The socket of a child's prosthetic arm is open underneath, so that a soft liner can be laid in. Design the cover that closes it for good.

1. Datum: x along the forearm's axis from the wrist, y toward the thumb's side, z up.
2. The opening lies below a line through (60.5, 2.3), (84.5, 3.9) and (126, -18.2) in x and z, rounded there by 4, 30 and 3 mm. From x = 66 to 103 the socket's edge has an outer leaf 1 mm thick, to lap under.
3. Continue the socket's outside: 72 mm across at x = 92, centred at z = -2.7, and behind that a cuff that narrows to 58 x 59.5 mm at x = 130.3, centred at z = -18.6, its top leaning back by 31 degrees. The flap's rear end stands about 1.2 mm outside this cuff.
4. Bear the liner's lower half: 43.5 x 41.5 mm at x = 98, 50 x 50 at 112 and 52 x 54 at 129, centred at z = -6, -10.6 and -17.6, the tops of these sections leaning back by 10, 23 and 31 degrees, with a bead 2.5 mm high at x = 96 to 99.5.
5. A 5 mm hose leaves in a straight line through (92, 29.7, -12) and (102, 35.7, -14.4). It must slide when the socket is drawn off.
6. Bath water must run out. A toddler will lean on it with 90 N.
7. 40 a year, each to a new scan.

The form changes with each child and joins a bonded socket, so PA12 sintered in powder suits it: no tool, and a surface that takes glue and paint.

Along the leaf the flap has a tongue 0.85 mm thick. With 0.15 mm for glue, the two make up the 2 mm wall, and the outside stays flush with a 0.3 mm seam. Behind x = 103 the edges are bonded butt to butt.

Inside, a 1 mm cradle carries the liner and has half of the bead's groove. A web joins it to the outer wall, so that leaning on the flap does not load the thin cradle alone.

The hose runs through an eye 12 mm long with a 5.3 mm bore. That leaves 0.15 mm all round, and the bore's ends are flared so they do not cut the hose. A sintered bore can come out 0.3 mm small and would then grip the hose, so a 5.3 mm drill is run through it before the flap is bonded. A 2.5 mm drain sits in front of the web, at x = 92, but that is not the lowest point. With the forearm level, the floor falls on behind the web to z = -41.6 near x = 108, 4.8 mm below this drain, which alone would leave bath water there. So a second 2.5 mm hole goes through the outer wall at x = 107, y = 0, just in front of the cradle's joint with the cuff. The rear end stands a little off the cuff.

The part in build123d (millimetres):

```python
"""Socket flap."""

import collections
import functools
import math
from build123d import *

WALL = 2
LAP_SKIN = 1.0  # the outer leaf of a half lap
LAP = 2.5
GLUE = 0.15
SEAM = 0.3
SEAM_BEVEL = 0.3
LEAD_IN = 0.5
DRAIN_D = 2.5
FLAP_DRAIN_X = 92
REAR_DRAIN = (107, 0, -43)  # behind the web, where the floor is lowest; through the outer wall only
WRIST_R, FOREARM_R, FOREARM_L = 18, 27, 56
CONE_END = (88, 32.6)
BULGE_Z, FRONT_BLEND_R, REAR_BLEND_R = -2.7, 8, 3
BULGE_PROFILE = [(68.5, 24.7), (76.5, 31.2), (83, 34.5), (92, 36.1), (100, 35.4), (106, 33.8), (109.4, 31.4), (111, 27)]
CUFF_ROWS = [(95, -2.7, 6, 62.5, 67), (104, -5, 13, 62, 69.5), (113, -9.3, 20, 60.5, 68), (122, -14, 26, 59.3, 64), (130.3, -18.6, 31, 58, 59.5)]
CUFF_WALL, BRIM_T, BRIM_R = 1.6, 2.4, 1  # the cradle stiffens the cuff
FLAP_ROWS = [*CUFF_ROWS[:3], (121.5, -13.7, 26, 60.3, 65.3), (129, -17.8, 31, 60.8, 62.6)]  # its rear end stands off the cuff
FLAP_EDGE = [(60.5, -60), (60.5, 2.3), (84.5, 3.9), (126, -18.2)]
FLAP_CORNER_R = [4, 30, 3]
FLAP_TAIL = [(133, -60)]
FLAP_LAP_X = (66, 103)  # behind this the flap is bonded edge to edge
CRADLE_T = 1
LINER_ROWS = [(85.5, -4.5, 0, 10, 10), (87.6, -4.6, 0, 23, 22), (92, -5, 4, 35, 33.5), (98, -6, 10, 43.5, 41.5), (105, -7.9, 17, 48.3, 46.5), (112.5, -10.6, 23, 50.2, 50), (121, -14.3, 28, 51, 52.8), (128.6, -17.6, 31, 52, 54.4)]
LINER_SECTIONS = 18
CONDYLE_PADS = [0, 0, 0, 0, 0, 0, 3.2, 1.4]  # the liner is so much thicker at each side, and grips behind the elbow's bones
BEAD_X, BEAD_H = (96, 99.5), 2.5  # the liner's bead lies in a groove all round the cradle
VENT_D = 2  # through the liner's tip and the cradle: the air gets out, so that the stump seats behind the pads
CRADLE_SPLIT_Z, CRADLE_ROOT, WEB_W = -5.5, (1, 4.5), 32  # the root fills the cuff, this far inside the liner's rim
OVAL_POINTS = 16
SPRING_SEAT_X = -4
SPRING_L = 25
PLATE_T = 2
Folds = collections.namedtuple("Folds", "diameter depth pitch count bend closed")  # on the wall's middle line; the far end is closed, or is a second collar
OUTPUT = Folds(30, 4.6, 3, 4, 0.7, True)
BELLOWS_END = 1
BELLOWS_PRELOAD = 0.3
COLLAR_L = 4
BASE_T = 3  # from the passage's axis to the collar
PORT_SPLAY = 35
HOSE_D = 5
HOSE_BOSS_D = 8
HOSE_SPLAY = 33
HOSE_DIP = 22
HOSE_EYE = (59, 71)  # along the hose


def bellows_length(folds):
    return COLLAR_L + folds.count * folds.pitch + (BELLOWS_END if folds.closed else COLLAR_L)


def forearm_r(x):
    return WRIST_R + (FOREARM_R - WRIST_R) * x / FOREARM_L


PLATE_X = SPRING_SEAT_X + SPRING_L
OUTPUT_X = PLATE_X + PLATE_T - BELLOWS_PRELOAD + bellows_length(OUTPUT) + BASE_T
LAP_IN = LAP_SKIN + GLUE
RIB_ROOT = LAP_IN + 0.3  # how far under the outside a rib or catch begins
KEEL = Plane((0, 0, 0), x_dir=(1, 0, 0), z_dir=(0, 1, 0))
OUTPUT_PLANE = Plane((OUTPUT_X, 0, 0), x_dir=(0, 0, 1), z_dir=(-1, 0, 0))
HOSE_PLANE, PORT_PLANE = (Plane(OUTPUT_PLANE.origin, z_dir=Vector(1, 0, 0).rotate(Axis.Z, splay).rotate(Axis.X, -HOSE_DIP)) for splay in (HOSE_SPLAY, -PORT_SPLAY))


def across(x, z, tilt, y=0):
    """A plane across the limb; with a positive tilt the limb falls toward the fingers."""
    a = math.radians(tilt)
    return Plane((x, y, z), x_dir=(0, 1, 0), z_dir=(math.cos(a), 0, math.sin(a)))


def ring(plane, points):
    return Wire([Edge.make_spline([plane.from_local_coords(p) for p in points], periodic=True, parameters=list(range(len(points) + 1)))])


def oval_loft(rows, inset=0):
    """A smooth body through ovals (x, y, z, tilt, width, height)."""
    turns = [k * math.tau / OVAL_POINTS for k in range(OVAL_POINTS)]
    return Solid.make_loft([ring(across(x, z, tilt, y), [((width / 2 - inset) * math.sin(t), (inset - height / 2) * math.cos(t)) for t in turns]) for x, y, z, tilt, width, height in rows])


def even(rows, count, places=3):
    """Rows at even steps, on curves through the given ones that never overshoot them."""
    steps = [math.dist(a[:places], b[:places]) for a, b in zip(rows, rows[1:])]
    rates = [[(v - u) / h for u, v in zip(a, b)] for a, b, h in zip(rows, rows[1:], steps)]
    slopes = [rates[0], *([2 * p * q / (p + q) if p * q > 0 else 0 for p, q in zip(a, b)] for a, b in zip(rates, rates[1:])), rates[-1]]
    out = []
    for i in range(count):
        s, k = i * sum(steps) / (count - 1), 0
        while k < len(steps) - 1 and s > steps[k]:
            s, k = s - steps[k], k + 1
        t, h = s / steps[k], steps[k]
        out.append([(1 + 2 * t) * (1 - t) ** 2 * a + t * (1 - t) ** 2 * h * p + t * t * (3 - 2 * t) * b + t * t * (t - 1) * h * q for a, b, p, q in zip(rows[k], rows[k + 1], slopes[k], slopes[k + 1])])
    return out


def turned(points, plane=Plane.XY):
    """The outline (x, r), revolved about the plane's x axis."""
    with BuildPart() as body:
        with BuildSketch(plane):
            Polygon(*points, align=None)
        revolve(axis=Axis(plane.origin, plane.x_dir))
    return body.part


def along(plane):
    """The plane in which a shape is turned about the given plane's normal."""
    return Plane(plane.origin, x_dir=plane.z_dir, z_dir=plane.x_dir)


def block(x, y, z):
    with BuildPart() as body:
        with Locations((sum(x) / 2, sum(y) / 2, sum(z) / 2)):
            Box(x[1] - x[0], y[1] - y[0], z[1] - z[0])
    return body.part


def side_cut(outline, radii, grow=0):
    """A side outline with its inner corners rounded, grown and run right across the arm."""
    with BuildPart() as body:
        with BuildSketch(Plane.XZ) as sketch:
            Polygon(*outline, align=None)
            for corner, radius in zip(outline[1:], radii):
                fillet(sketch.vertices().sort_by_distance(corner)[0], radius)
            if grow:
                offset(amount=grow, kind=Kind.INTERSECTION)
        extrude(amount=50, both=True)
    return body.part


def cuff_loft(rows, inset=0):
    return oval_loft([(x, 0, z, -tilt, width, height) for x, z, tilt, width, height in rows], inset)


@functools.cache
def socket_front(inset):
    """Cone and bulge."""
    points = [Vector(p) for p in BULGE_PROFILE]
    ways = [(points[min(k + 1, len(points) - 1)] - points[max(k - 1, 0)]).normalized() for k in range(len(points))]
    points = [p + Vector(way.Y, -way.X) * inset for p, way in zip(points, ways)]
    start = [(FOREARM_L, FOREARM_R - inset)] if inset else [(FOREARM_L, FOREARM_R - SEAM_BEVEL), (FOREARM_L + SEAM_BEVEL, forearm_r(FOREARM_L + SEAM_BEVEL))]
    with BuildPart() as body:
        with BuildSketch(KEEL.shift_origin((0, 0, BULGE_Z))):
            with BuildLine():
                Spline(*points)
                Polyline(points[-1], (points[-1].X, 0), (points[0].X, 0), points[0])
            make_face()
        revolve(axis=Axis((0, 0, BULGE_Z), (1, 0, 0)))
        add(turned([(FOREARM_L, 0), *start, (CONE_END[0], CONE_END[1] - inset), (CONE_END[0], 0)], KEEL))
        if not inset:
            fillet(body.edges(Select.NEW), FRONT_BLEND_R)
    return body.part


def socket_shell(rows):
    """The whole wall of the socket, with its brim rounded."""
    *front, (x, z, tilt, width, height) = rows
    with BuildPart() as room:
        add(socket_front(WALL))
        add(cuff_loft([*front, (x, z, tilt, width - 2 * (BRIM_T - CUFF_WALL), height - 2 * (BRIM_T - CUFF_WALL))], CUFF_WALL))
    with BuildPart() as shell:
        add(socket_front(0))
        add(cuff_loft(rows))
        fillet(shell.edges(Select.NEW), REAR_BLEND_R)
        add(room.part, mode=Mode.SUBTRACT)
        fillet(shell.faces().filter_by(GeomType.PLANE).sort_by(Axis.X)[-1].edges(), BRIM_R)
    return shell.part


def flap_lap(inset, grow=0):
    with BuildPart() as lap:
        add(side_cut(FLAP_EDGE + FLAP_TAIL, FLAP_CORNER_R, LAP + grow))
        add(block((FLAP_LAP_X[0] - grow, FLAP_LAP_X[1] + grow), (-45, 45), (-20, 20)), mode=Mode.INTERSECT)
        add(socket_front(inset), mode=Mode.INTERSECT)
    return lap.part


@functools.cache
def liner_body(inset, pads=False):
    """The liner's outside, or with its pads the stump's room in it."""
    rows = even([(*row, pad * pads) for row, pad in zip(LINER_ROWS, CONDYLE_PADS)], LINER_SECTIONS, 4)
    flares = [math.radians(80), *(math.atan2((b[4] - a[4]) / 2, b[0] - a[0]) for a, b in zip(rows, rows[2:])), 0]
    return cuff_loft([(x + inset * math.sin(flare), z, tilt, width - 2 * (pad + inset * math.cos(flare)), height - 2 * inset * math.cos(flare)) for (x, z, tilt, width, height, pad), flare in zip(rows, flares)])


def liner_rim(inside=0):
    x, z, tilt, *_ = LINER_ROWS[-1]
    return across(x, z, -tilt).offset(-inside)


def liner_outside(grow=0):
    """The liner with its bead, as a solid."""
    with BuildPart() as body:
        add(liner_body(-BEAD_H - grow))
        add(block((BEAD_X[0] - 2 * grow, BEAD_X[1] + grow), (-45, 45), (-45, 45)), mode=Mode.INTERSECT)
        add(liner_body(-grow))
    return body.part


def vent():
    x, z, *_ = LINER_ROWS[0]
    return turned([(x - WALL, 0), (x - WALL, VENT_D / 2), (x + WALL, VENT_D / 2), (x + WALL, 0)], Plane.XY.offset(z))


def cradle(rows):
    """The inner socket. Its root fills the cuff of those rows, and a web above and one below stay its groove."""
    with BuildPart() as root:
        add(cuff_loft(rows, WALL / 2))
        split(bisect_by=liner_rim(CRADLE_ROOT[0]), keep=Keep.BOTTOM)
        split(bisect_by=liner_rim(CRADLE_ROOT[1]), keep=Keep.TOP)
    with BuildPart() as web:
        add(block((BEAD_X[0], BEAD_X[0] + CRADLE_T), (-WEB_W / 2, WEB_W / 2), (-45, 45)))
        add(socket_front(RIB_ROOT), mode=Mode.INTERSECT)
    with BuildPart() as band:
        add(liner_body(-BEAD_H - CRADLE_T))
        add(block((BEAD_X[0] - CRADLE_T, BEAD_X[1] + CRADLE_T), (-45, 45), (-45, 45)), mode=Mode.INTERSECT)
    with BuildPart() as body:
        add(liner_body(-CRADLE_T))
        split(bisect_by=liner_rim(CRADLE_ROOT[1] - 1), keep=Keep.BOTTOM)
        for part in (root.part, band.part, web.part):
            add(part)
        add(liner_outside(GLUE / 3), mode=Mode.SUBTRACT)
        add(vent(), mode=Mode.SUBTRACT)
    return body.part


def cradle_cut(tail, grow):
    """The cradle's halves part at the liner's widest line, and then along the flap's edge."""
    (front, low), _, (x0, z0), (x1, z1) = FLAP_EDGE
    bend = x0 + (x1 - x0) * (CRADLE_SPLIT_Z - z0) / (z1 - z0)
    return side_cut([(front, low), (front, CRADLE_SPLIT_Z), (bend, CRADLE_SPLIT_Z), (x1, z1), *tail], FLAP_CORNER_R, grow)


(inner, outer), bore, boss = HOSE_EYE, HOSE_D / 2 + GLUE, HOSE_BOSS_D / 2 + LEAD_IN
with BuildPart() as keep:
    add(side_cut(FLAP_EDGE + FLAP_TAIL, FLAP_CORNER_R, -SEAM / 2))
    add(flap_lap(LAP_IN))
with BuildPart() as flap:
    add(socket_shell(FLAP_ROWS))
    add(keep.part, mode=Mode.INTERSECT)
    add(cradle(FLAP_ROWS) & cradle_cut(FLAP_TAIL, -SEAM / 2))
    add(turned([(inner, 0), (inner, boss), (outer - LEAD_IN, boss), (outer, boss - LEAD_IN), (outer, 0)], along(HOSE_PLANE)))  # the hose's eye; a 5.3 mm drill sizes its bore after sintering
    add(turned([(inner - HOSE_D, 0), (inner - HOSE_D, bore + LEAD_IN), (inner, bore + LEAD_IN), (inner + 2 * LEAD_IN, bore), (outer - 2 * LEAD_IN, bore), (outer, bore + LEAD_IN), (outer, 0)], along(HOSE_PLANE)), mode=Mode.SUBTRACT)
    with Locations((FLAP_DRAIN_X, 0, BULGE_Z - max(r for _, r in BULGE_PROFILE)), REAR_DRAIN):
        Cylinder(DRAIN_D / 2, 3 * WALL, mode=Mode.SUBTRACT)

result = flap.part
```
